- The display of a hose-proof battery cabinet: a glowing status ring round four charge bars. This part makes the ring, closes the opening and carries the lamp board.
- Datum: the front sheet's outer face, middle of the row of bars; y up, z outward.
- Front sheet: 1.5 mm steel with an upright round-ended slot 102.5 x 19.5, centred at y = 1.5.
- A trim round the slot stands 1.5 mm proud; the ring should end level with it.
- Inside the ring sits a dark lens, 97.6 x 14.6.
- Four light pipes, 6.1 x 2.6, pass through at y = ±7.5 and ±22.5, with collars of 9 x 5.5 behind, which are glued to this part.
- Lamp board: its face at z = −10, 1.6 mm thick, held by 2.9 x 8 tapping screws at y = ±34.
- No screws may show in front.
- 10,000 a year.

One white polycarbonate moulding does all three jobs: it spreads the lamps' light, bonds well and takes tapping screws.

A flange 2 mm thick lies behind the sheet. At 111 x 28 mm it overlaps the slot by 4.25 mm all round, and that band takes the adhesive that fixes the part and keeps water out. From it a rim 2 mm thick rises 3 mm through the sheet, level with the trim. The rim measures 102 x 19, so it has 0.25 mm to the steel on each side, and 0.2 mm to the lens inside.

Four windows of 6.4 x 2.9 pass the light pipes; the flange stops their collars from behind. The windows lie inside the adhesive band and leave 0.15 mm round each pipe, so water would get in there: each collar needs an unbroken bead of adhesive on the 1.3 mm by which it overlaps its window.

Two bosses, 6.5 mm long, hold the board at its distance. The screws reach 6.4 mm past the board and the pilots are 7 mm deep, so they don't bottom or break through the flange. Everything draws straight along z, so a plain two-plate mould will do.

CAD program (FreeCAD, mm):

```python
"""Light guide. Bonded behind the front; its rim is the status ring, its bosses carry the LED board."""

import FreeCAD as App
import Part
from FreeCAD import Vector

HARD_PILOT = 2.5
BOSS_D = 6
ROOT_R = 0.6
SHEET = 1.5
CHARGE_PROUD = 1.5
RING_W = 19
RING_L = 102
RING_WALL = 2
RING_Y = 1.5
LED_Y, LED_W, LED_H, LED_PLAY = (-22.5, -7.5, 7.5, 22.5), 6, 2.5, 0.4
GUIDE_BACK = -3.5
GUIDE_FLANGE = 4.5
LED_BOARD_Z = -10
LED_SCREWS = [(0, -34), (0, 34)]


def slot(length, width, z, height):
    """An upright slot-shaped block, long in y and centred on the ring."""
    r = width / 2
    low = RING_Y - length / 2 + r
    high = RING_Y + length / 2 - r
    a, b = Vector(r, low, z), Vector(r, high, z)
    c, d = Vector(-r, high, z), Vector(-r, low, z)
    wire = Part.Wire([
        Part.LineSegment(a, b).toShape(),
        Part.Arc(b, Vector(0, high + r, z), c).toShape(),
        Part.LineSegment(c, d).toShape(),
        Part.Arc(d, Vector(0, low - r, z), a).toShape(),
    ])
    return Part.Face(wire).extrude(Vector(0, 0, height))


def roots(part, z):
    """The edges at which bosses rise from a moulding's floor."""
    return [e for e in part.Edges
            if type(e.Curve) is Part.Circle
            and abs(e.CenterOfMass.z - z) < 0.01
            and e.Curve.Radius < BOSS_D]


def ring_corners(part):
    """The inside corners between the ring and its flange."""
    found = []
    for e in part.Edges:
        reach = max(abs(e.BoundBox.XMin), abs(e.BoundBox.XMax))
        if abs(e.CenterOfMass.z + SHEET) < 0.01 and LED_W < reach < RING_W / 2 + 1:
            found.append(e)
    return found


guide = slot(RING_L + 2 * GUIDE_FLANGE, RING_W + 2 * GUIDE_FLANGE, GUIDE_BACK, -SHEET - GUIDE_BACK)
for y in LED_Y:
    w, h = LED_W + LED_PLAY, LED_H + LED_PLAY
    guide = guide.cut(Part.makeBox(w, h, 4, Vector(-w / 2, y - h / 2, GUIDE_BACK - 1)))

ring = slot(RING_L, RING_W, -SHEET, SHEET + CHARGE_PROUD)
ring = ring.cut(slot(RING_L - 2 * RING_WALL, RING_W - 2 * RING_WALL, -SHEET - 1, SHEET + CHARGE_PROUD + 2))
guide = guide.fuse(ring).removeSplitter()
guide = guide.makeFillet(0.3, ring_corners(guide))

for x, y in LED_SCREWS:
    base = Vector(x, y, LED_BOARD_Z)
    guide = guide.fuse(Part.makeCone(BOSS_D / 2, BOSS_D / 2 + 0.15, GUIDE_BACK - LED_BOARD_Z, base))
    guide = guide.cut(Part.makeCylinder(HARD_PILOT / 2, GUIDE_BACK - LED_BOARD_Z + 0.5, base))
guide = guide.removeSplitter()
guide = guide.makeFillet(ROOT_R, roots(guide, GUIDE_BACK))

result = guide
Part.show(result)
```
